A stair-climbing chair stands on a level floor with its rear wheels on two rockers, plates 8 mm thick. Each rocker is kept from turning by a stop 48 mm above its pivot, which sits in a notch 10.6 mm wide; on stairs the same stop slides along a curved slot of that width. The stop is held between a bracket with an M6 thread and an outer plate with a 6.2 mm hole, both in line with it. At worst a wheel 97 mm behind the pivot carries 839 N. The rocker must still move freely once the bracket and the outer plate are screwed tight. Floors are wet and gritty. The yearly need is 400.

The wheel's moment comes back at the stop as 839 x 97 / 48 = 1.7 kN. A bare M6 screw would take that on its thread and rattle in the notch, so a sleeve round the screw becomes the stop.

Its outside diameter is 10 mm, which leaves 0.6 mm of play in the notch and slot. Over the 8 mm rocker the pressure is 1,700 / (10 x 8) = 21 MPa. The bore of 6.2 mm clears the screw and leaves a wall of 1.9 mm.

The length sets the rocker's freedom. At 8.6 mm the screw clamps bracket, sleeve and outer plate solid, and the rocker keeps 0.3 mm on each side. The sleeve is turned and drilled from stainless steel 303, because a coating would soon rub off where the slot slides. The outer edges have 0.3 mm chamfers.

The model, in build123d:

```python
"""Rocker pin."""

from math import atan2, cos, degrees, radians, sin
from build123d import *

def step(point, angle, along, across=0.0):
    """The point that lies so far along a direction, and so far to its left."""
    c, s = cos(radians(angle)), sin(radians(angle))
    return (point[0] + along * c - across * s, point[1] + along * s + across * c)


def bearing_to(a, b):
    return degrees(atan2(b[1] - a[1], b[0] - a[0]))


PIVOT_HOLE = 8.2
STOP_D = 10
BOLT_HOLE = 6.2
ROCKER_T = 8
ROCKER_PLAY = 0.3
BLOCK_BORE = 14
ROCKER_PIVOT, ROCKER_PIN = (
    ([(d, 0, 0.3), (d, ROCKER_T + 2 * ROCKER_PLAY, 0.3)], [(bore, 0), (bore, ROCKER_T + 2 * ROCKER_PLAY)]) for d, bore in ((BLOCK_BORE - 0.06, PIVOT_HOLE), (STOP_D, BOLT_HOLE))
)


def contours(profile):
    """Outside and bore of a turned piece as (radius, z), with their chamfers."""
    outside, bore = profile
    ring = [*outside, *(bore or [(0, outside[0][1]), (0, outside[-1][1])])[::-1]]
    ring = ring[: len(outside)] + [(0, outside[-1][1])] * (bool(bore) and bore[-1][0] == 0) + ring[len(outside):]
    spots, sides = [(d / 2, z) for d, z, *_ in ring], ([], [])
    for k, (d, z, *chamfer) in enumerate(ring):
        near = [step(spots[k], bearing_to(spots[k], spots[j % len(ring)]), chamfer[0]) for j in (k - 1, k + 1)] if chamfer else [spots[k]]
        sides[k >= len(outside)].extend(near)
    return sides[0], sides[1][::-1]


def half_section(profile):
    outside, bore = contours(profile)
    return Face(Wire.make_polygon([(r, 0, z) for r, z in outside + bore[::-1]]))


profile = ROCKER_PIN

with BuildPart() as piece:
    revolve(half_section(profile), Axis.Z)

result = piece.part
```
